- The first link of a 20 kg robot arm, between two upright joints 550 mm apart. A version with 350 mm will follow.
- Datum: shoulder axis, z = 0 at the shoulder gear's output face, which looks up. The elbow gear's face looks down at z = 93.
- Both gear faces: Ø142 rim, twelve M5 threads on Ø132. The screws go in from the arm's side. An O-ring 116 x 1.5 in each face seals the gear's grease against the arm, whose wall must be whole inside it.
- Neighbours: pedestal up to z = -4, forearm down to z = 98; a bracket 128 mm behind the shoulder. Pedestal and forearm each have a zero notch, on the left as seen from shoulder to elbow, 87 mm from the shoulder axis and 78 mm from the elbow axis.
- Covers available: lids 154 x 148 with M4 screws on 136 x 130; end caps with M4 screws on 84 x 146.
- Stops to carry, on the line between the joints: an M12 screw below, 133 mm from the shoulder; an M10 screw on top, 143 mm from the elbow. The arm's side also stops the forearm's backstop, a Ø16 screw head that hangs to z = 91, 205 mm from the elbow, and meets it just past the elbow's range.
- Worst loads: bending 580 N m, twist 360 N m, drive torque 350 N m. Indoors. 800 a year.

Twist and bending together call for a closed tube, and two lengths call for a section that can be sawn. An extrusion in 6063-T6 gives both from one die; a casting would need two patterns.

The section is 97 mm high and about 166 mm wide, with a hollow of 73 x 150 mm. Top and bottom are 12 mm thick. They hold the gear seats, 2 mm deep, and leave 10 mm under the screw heads and a full 12 mm of thread for the stops.

Each gear lies on one wall and is screwed through the other. The heads reach out to about Ø142, so the access opening is Ø144. Twelve M5 screws at 66 mm carry the drive torque by friction: 350 / 0.066 / 12 = 440 N each.

The tube runs 78 mm past each axis. Its corners then swing within 115 mm, clear of the bracket. Notches beside both seats mark the joints' zero.

The model, in FreeCAD:

```python
"""Inner arm. Here z = 0 is its underside, 2 mm below the shoulder gear's face; the elbow lies toward -x."""

import math
import FreeCAD as App
import Part
from FreeCAD import Vector

ARM_1 = 550
CLEAR = {3: 3.4, 4: 4.5, 5: 5.5, 6: 6.6, 8: 9, 10: 11}
LEAD_IN = 0.5
MARK_W, MARK_L, MARK_DEPTH = 2, 6, 2  # shoulder and elbow are each zeroed by two notches that face each other across the joint
ARM_H = 97
ARM_END = 78
ARM_SECTION = [(-ARM_H / 2, 80.5, 6), (0, 84.5, 440), (ARM_H / 2, 80.5, 6)]
ARM_WALL, ARM_ROOM, ARM_ROOM_R, ARM_OPENING = 12, 150, 5, 144
CAP_SCREWS = [(u, v) for u in (-42, 42) for v in (-73, 73)]
LID_SCREWS = [(x, y) for x in (-68, 68) for y in (-65, 65)]
GEAR_D = 142
GEAR_OUT_PCD = 132
GEAR_OUT_N = 12
GEAR_SINK = 2
STOP_R = 143
SHOULDER_BUFFER = dict(screw=12, d=30)
SHOULDER_STOP = (-133, 0)


def ring(pcd, count, start=0, at=(0, 0)):
    """Points evenly spaced on a circle."""
    return [(at[0] + pcd / 2 * math.cos(a), at[1] + pcd / 2 * math.sin(a)) for a in (math.radians(start + 360 * k / count) for k in range(count))]


def moved(points, at):
    return [(at[0] + x, at[1] + y) for x, y in points]


def outline(half):
    """The symmetric face through the corners (height from the middle, y, radius) of one half, at the elbow end of the arm."""
    corners = [*half, *((x, -y, r) for x, y, r in reversed(half))]
    points = [Vector(-ARM_1 - ARM_END, y, ARM_H / 2 + x) for x, y, r in corners]
    arcs = []
    for k, p in enumerate(points):
        r = corners[k][2]
        a = (points[k - 1] - p).normalize()
        b = (points[(k + 1) % len(points)] - p).normalize()
        middle, half_angle = (a + b).normalize(), a.getAngle(b) / 2
        reach = r / math.tan(half_angle)
        arcs.append((p + a * reach, p + middle * (r / math.sin(half_angle) - r), p + b * reach))
    edges = []
    for k, (start, middle, end) in enumerate(arcs):
        edges.append(Part.LineSegment(arcs[k - 1][2], start).toShape())
        edges.append(Part.Arc(start, middle, end).toShape())
    return Part.Face(Part.Wire(edges))


def holes(points, d, z0, z1):
    return [Part.makeCylinder(d / 2, abs(z1 - z0), Vector(x, y, min(z0, z1))) for x, y in points]


def seat(at, d, mouth, floor):
    """A bore for a fit, with a lead-in at its mouth."""
    way = math.copysign(1, floor - mouth)
    axis = Vector(0, 0, way)
    return [
        Part.makeCone(d / 2 + LEAD_IN, d / 2, LEAD_IN, Vector(*at, mouth), axis),
        Part.makeCylinder(d / 2, abs(floor - mouth) - LEAD_IN, Vector(*at, mouth + way * LEAD_IN), axis),
    ]


def zero_mark(at, face, way):
    """A notch along y, that way into the face at that height."""
    x, y = at
    z = min(face, face + way * MARK_DEPTH)
    r, h = MARK_W / 2, MARK_L / 2
    a, b = Vector(x + r, y - h, z), Vector(x + r, y + h, z)
    c, d = Vector(x - r, y + h, z), Vector(x - r, y - h, z)
    wire = Part.Wire([
        Part.LineSegment(a, b).toShape(),
        Part.Arc(b, Vector(x, y + h + r, z), c).toShape(),
        Part.LineSegment(c, d).toShape(),
        Part.Arc(d, Vector(x, y - h - r, z), a).toShape(),
    ])
    return Part.Face(wire).extrude(Vector(0, 0, MARK_DEPTH))


GEAR_OUT = ring(GEAR_OUT_PCD, GEAR_OUT_N, 15)

ARM_ELBOW, ARM_POST, CAP_TAP, ARM_MARK_Y = (-ARM_1, 0), (STOP_R - ARM_1, 0), 10, -79

along = Vector(ARM_1 + 2 * ARM_END, 0, 0)
room_h = ARM_H / 2 - ARM_WALL
room = outline([(-room_h, ARM_ROOM / 2, ARM_ROOM_R), (room_h, ARM_ROOM / 2, ARM_ROOM_R)])
part = outline(ARM_SECTION).extrude(along).cut(room.extrude(along))

cuts = []
# Each gear lies on one wall, and is reached through the other
for at, near, far, way in (((0, 0), 0, ARM_H, 1), (ARM_ELBOW, ARM_H, 0, -1)):
    cuts += seat(at, GEAR_D, near, near + way * GEAR_SINK)
    cuts += holes(moved(GEAR_OUT, at), CLEAR[5], near, near + way * ARM_WALL)
    cuts += holes([at], ARM_OPENING, far, far - way * (ARM_WALL + 2))
    cuts += holes(moved(LID_SCREWS, at), 4, far, far - way * ARM_WALL)
    cuts.append(zero_mark((at[0], ARM_MARK_Y), near, way))
cuts += holes([SHOULDER_STOP], SHOULDER_BUFFER["screw"], 0, ARM_WALL)
cuts += holes([ARM_POST], 10, ARM_H - ARM_WALL, ARM_H)
for x, way in ((ARM_END, 1), (-ARM_1 - ARM_END, -1)):
    for u, v in CAP_SCREWS:
        cuts.append(Part.makeCylinder(4 / 2, CAP_TAP, Vector(x, v, ARM_H / 2 + u), Vector(-way, 0, 0)))

for tool in cuts:
    part = part.cut(tool)

result = part.removeSplitter()
Part.show(result)
```
